The rubber wiper at each end of a linear carriage needs a stiff core, which also takes the clamping of two M2 screws, about 250 N each under 4 mm heads, and spreads it over a plastic end cap. From the carriage's underside and centre plane, the cap's face is 33 mm wide and runs from 0.7 to 19.4 up, the screws sit 7.9 up and 11.5 out, and an M4 grease fitting passes on the centre, 15.7 up, its head seating on this part. Rubber is bonded over the front and round the edges, out to 0.1 mm inside the cap's outline, and a 15 mm wide rail with its top 10.7 up runs through the middle, chamfered at 45° from 8.8 up and cut in by 45° flanks, from 0.7 and 7 up, to a waist 10.4 mm wide; make 600,000 a year.

A flat plate with a few holes, in these numbers, is work for a progressive die. I use 0.8 mm DC01 sheet, tumbled, then phosphated and coated with a bonding agent so that the rubber bonds. Each screw head bears on a ring from 2.2 to 4 mm, about 8.8 mm², so 250 N gives only 28 MPa on the steel, and the plastic behind sees less.

The outline lies 0.5 mm inside the cap's, which leaves 0.4 mm of rubber round the edge. The opening follows the rail's outline at about 1.2 mm, so the steel never touches the rail and backs the rubber close to it. The plate is therefore an arch, open at the bottom.

The screws get 2.2 mm holes and the grease fitting a 4.2 mm one. Four further 2 mm holes fill with rubber, which keys it against sliding over the plate. They are straight and the rubber ends flush at the back, so against being pulled off it depends on the bond alone. Corners are rounded to 0.5 mm.

CAD program (OpenSCAD, mm):

```openscad
// Seal carrier. The steel plate inside the end seal, bare under the screw heads.

$fn = 96;
eps = 0.01;

RAIL_W = 15;
RAIL_H = 15;
BED_GAP = 4.3;
RAIL_TOP = RAIL_H - BED_GAP;
RAIL_LAND = 1.8;
RAIL_SHOULDER = 0.7;
ROW_MID = 7.9;
SCREW_X = 11.5;
SCREW_CLEAR = 2.2;
CAP_W = 33;
CAP_BOTTOM = 0.7;
CAP_TOP = 19.4;
CAP_CHAMFER = 1;
CAP_FOOT_CHAMFER = 0.8;
PORT_Y = 15.7;
CARRIER_T = 0.8;
CARRIER_INSET = 0.5;
CARRIER_GAP = 1.2;
CARRIER_R = 0.5;
PORT_CLEAR = 4.2;
KEY_PLACES = [[13, 3.5], [11.5, 13.5]];
KEY_D = 2;  // holes that the rubber fills
RAIL_SIDE = RAIL_W / 2;
WAIST_Y = (RAIL_SHOULDER + ROW_MID - RAIL_LAND / 2) / 2;
SCREWS = [for (s = [1, -1]) [s * SCREW_X, ROW_MID]];
KEYS = [for (s = [1, -1], p = KEY_PLACES) [s * p[0], p[1]]];

// A closed outline from the corners of its right half, which run upward.
function symmetric(half) =
    concat(half, [for (i = [len(half) - 1 : -1 : 0]) [-half[i][0], half[i][1]]]);

// Corners of the rail's section without its grooves, grown by gap.
function rail_corners(gap) =
    let (
        side = RAIL_SIDE + gap,
        top = RAIL_TOP + gap,
        mitre = gap * tan(22.5),
        shoulder = RAIL_SHOULDER + mitre,
        under = ROW_MID - RAIL_LAND / 2 - mitre,
        over = ROW_MID + RAIL_LAND / 2 + mitre
    )
    symmetric([
        [side, -BED_GAP],
        [side, shoulder],
        [side - (under - shoulder) / 2, WAIST_Y],
        [side, under],
        [side, over],
        [side - top + over, top]
    ]);

// Corners of the cap's outline, shrunk by inset.
function cap_outline(inset) =
    let (
        x = CAP_W / 2 - inset,
        y0 = CAP_BOTTOM + inset,
        y1 = CAP_TOP - inset
    )
    symmetric([
        [x - CAP_FOOT_CHAMFER, y0],
        [x, y0 + CAP_FOOT_CHAMFER],
        [x, y1 - CAP_CHAMFER],
        [x - CAP_CHAMFER, y1]
    ]);

// Rounds the outer and inner corners of a profile.
module fillet(r) {
    offset(r = r) offset(delta = -r)
        offset(r = -r) offset(delta = r)
            children();
}

module plate() {
    fillet(CARRIER_R)
        difference() {
            polygon(cap_outline(CARRIER_INSET));
            polygon(rail_corners(CARRIER_GAP));
        }
}

module hole(at, d) {
    translate([at[0], at[1], -eps])
        cylinder(d = d, h = CARRIER_T + 2 * eps);
}

module carrier() {
    difference() {
        linear_extrude(height = CARRIER_T) plate();
        for (p = SCREWS) hole(p, SCREW_CLEAR);
        hole([0, PORT_Y], PORT_CLEAR);
        for (p = KEYS) hole(p, KEY_D);
    }
}

carrier();
```
